The upper bearing plate of a folding propeller. It ties the tops of two blade pivots together, so that the pivot screws are held at both ends.

Measured from the propeller's axis, M6 button-head screws pass down at x = ±36 through 10 mm bushes. Two pillars of the hub, from x = 15 to 24.8 on each side and 22 mm wide, reach the same height as the bushes. The blade roots are 22 mm wide and rounded about the pivots. Four screws that hold the hub to the motor stand at (±9, ±15.5), with 7 mm heads; a hex key must reach them from above with your part in place.

At 3,900 rpm each blade pulls outward with 3.3 kN, and half of that comes to this part. Outdoors, in spray. 1,800 a year, six per machine.

The two blades pull against each other, so this is a flat tie in tension: 1.65 kN from end to end. I cut it by laser from 4 mm 6061-T6 and anodise it.

It is 22 mm wide with ends rounded about the pivots, the same outline as the blade roots. At that width its edge is at y = 11, and the hub screws' heads begin at 12, so a key reaches them.

The pivot holes are 6.1 mm, a close fit on M6, and are drilled in a jig after cutting, because they bear the blades' pull and set the balance. Bearing is 1,650 / (6 x 4) = 69 MPa. The weakest section is in the middle, where a 26 x 10 mm slot leaves two strips of 6 mm: 48 mm², or 34 MPa. The part is symmetrical about both axes and adds no imbalance.

The part in CadQuery (millimetres):

```python
"""Hub cap."""

import cadquery as cq

PIVOT_X = 36
HUB_W = 22
HUB_CAP_T = 4
BUSH_BORE = 6.1

result = (
    cq.Workplane("XY")
    .slot2D(2 * PIVOT_X + HUB_W, HUB_W)
    .slot2D(26, 10)
    .pushPoints([(-PIVOT_X, 0), (PIVOT_X, 0)])
    .circle(BUSH_BORE / 2)
    .extrude(HUB_CAP_T)
)
```
